- A helicopter's swashplate has a ring that must turn with the rotor shaft while it slides and tilts. Two hinged links drag it round; this is the one at the shaft.
- Datum: its pivot, a shoulder screw 8 mm in diameter with a 16 mm shoulder, running in a bush 10 mm outside and 12 mm long.
- At its far end the second link hinges on another such screw, which has 11 mm of M6 thread with a locking patch. Pivots are parallel.
- The second link is 62 mm long and ends on the ring, 76 to 109 mm from the datum.
- Sideways force at the ring: 85 N. It spins at 650 rpm, outdoors.
- 100 a year.

The two links must reach 109 mm without ever pulling straight, or the knee could lock. With 62 mm between the holes, the pair spans 124 mm and stays bent at both ends of the travel.

The ring's drag pushes sideways, along the pivots, so the arm needs width at its hinge. I make it 15.8 mm thick: the 16 mm shoulder then leaves 0.2 mm of end play. In plan it is a 16 mm wide bar with round ends, which leaves 3 mm round the 10 mm bush bore. At the bush hole the bending stress is 85 × 109 / 250 = 37 MPa.

It is milled from 7075 plate, light because it is flung round at 650 rpm. The knee is tapped M6 right through, and the locking patch keeps the second link's screw from working loose as the knee swings, so it needs no nut.

The model, in OpenSCAD:

```openscad
// Scissor arm. From its pivot along x; the knee is tapped M6.

$fn = 96;

HINGE_BUSH = [8, 10, 12];
LINK_W = 15.8;
SCISSOR_L = 62;
eps = 0.01;

// Holes along -z of each place.
module holes(places, d, depth) {
    for (p = places)
        translate([p[0], p[1], p[2] - depth - eps])
            cylinder(d = d, h = depth + 2 * eps);
}

difference() {
    linear_extrude(LINK_W)
        hull()
            for (x = [0, SCISSOR_L])
                translate([x, 0])
                    circle(d = 16);
    holes([[0, 0, LINK_W]], HINGE_BUSH[1], LINK_W);
    holes([[SCISSOR_L, 0, LINK_W]], 6, LINK_W);
}
```
